A robot track's bed comes in two lengths that are joined on site and must line up again without measuring. Design the plate that closes each length at the joint. Two identical ones meet face to face, so 400 a year.

Take the middle of the joint face as datum. The plate is welded between two beams whose inner sides stand 110 mm left and right, and which reach 50 mm up and down. On one length a cross member, 80 mm high and centred on the datum, begins only 20 mm behind the joint face. The floor is 112 mm below, and covers begin 160 mm above.

When the joined bed is lifted by its ends, the joint carries 2.5 kN·m. Rails and racks cross it, so the two lengths may not shift against each other afterwards.

The cross member leaves 20 mm, so the plate is 20 mm thick, laser-cut from S235 that welds to the beams. It is 220 mm wide to fill the gap between them.

Square edges would leave the weld no room. The cross member closes the corner behind the plate, and a bead on the joint face would hold the two plates apart. So both upright edges have an 8 mm bevel at the joint face, which is filled along the beams and dressed flush. Each side carries half the moment, so 80 mm of this seam sees 6 x 1.25 kN·m/(8 mm x (80 mm)²), about 150 N/mm², where a weld in S235 bears about 200.

Nuts cannot sit in front of the cross member. The four M16 holes therefore lie 64 mm above and below the middle, where a nut clears it by 10 mm, and this makes the plate 184 mm tall. The wide spacing also helps: 2.5 kN·m/0.128 m/2 is about 10 kN a bolt, little for an M16.

The 18 mm bolt holes have play, so they cannot locate. Two 12 mm dowel holes, 160 mm apart, do that. They are reamed through both plates together, with the milled rail seats of the two lengths clamped in line.

CAD program (CadQuery, mm):

```python
"""Joint plate, lying on its joint face at z = 0; y points up in the bed."""

import cadquery as cq


def corners(u, v):
    return [(u, -v), (u, v), (-u, v), (-u, -v)]


CLEAR = {3: 3.4, 4: 4.5, 5: 5.5, 6: 6.6, 8: 9, 10: 11, 12: 13.5, 16: 18, 20: 22}
DOWEL = 12
BEAM = 100
BEAM_X = 160
CROSS_LENGTH = 2 * BEAM_X - BEAM
JOINT_H, JOINT_T, JOINT_BOLTS = 184, 20, corners(70, 64)
JOINT_PINS = [(-80, 0), (80, 0)]
END_R = 8
WELD_BEVEL = 8  # on both upright edges at the joint face; filled along the beams and dressed flush

plate = (
    cq.Workplane("XY")
    .box(CROSS_LENGTH, JOINT_H, JOINT_T, centered=(True, True, False))
    .edges("|Z")
    .fillet(END_R)
)

# the bevels, cut from 1 mm outside the plate
side = CROSS_LENGTH / 2 + 1
for s in (-1, 1):
    bevel = (
        cq.Workplane("XZ")
        .polyline([(s * side, -1), (s * side, WELD_BEVEL + 1), (s * (side - WELD_BEVEL - 2), -1)])
        .close()
        .extrude(JOINT_H, both=True)
    )
    plate = plate.cut(bevel)

result = (
    plate
    .faces(">Z")
    .workplane(origin=(0, 0, JOINT_T))
    .pushPoints(JOINT_BOLTS)
    .hole(CLEAR[16])
    .faces(">Z")
    .workplane(origin=(0, 0, JOINT_T))
    .pushPoints(JOINT_PINS)
    .hole(DOWEL)
)
```
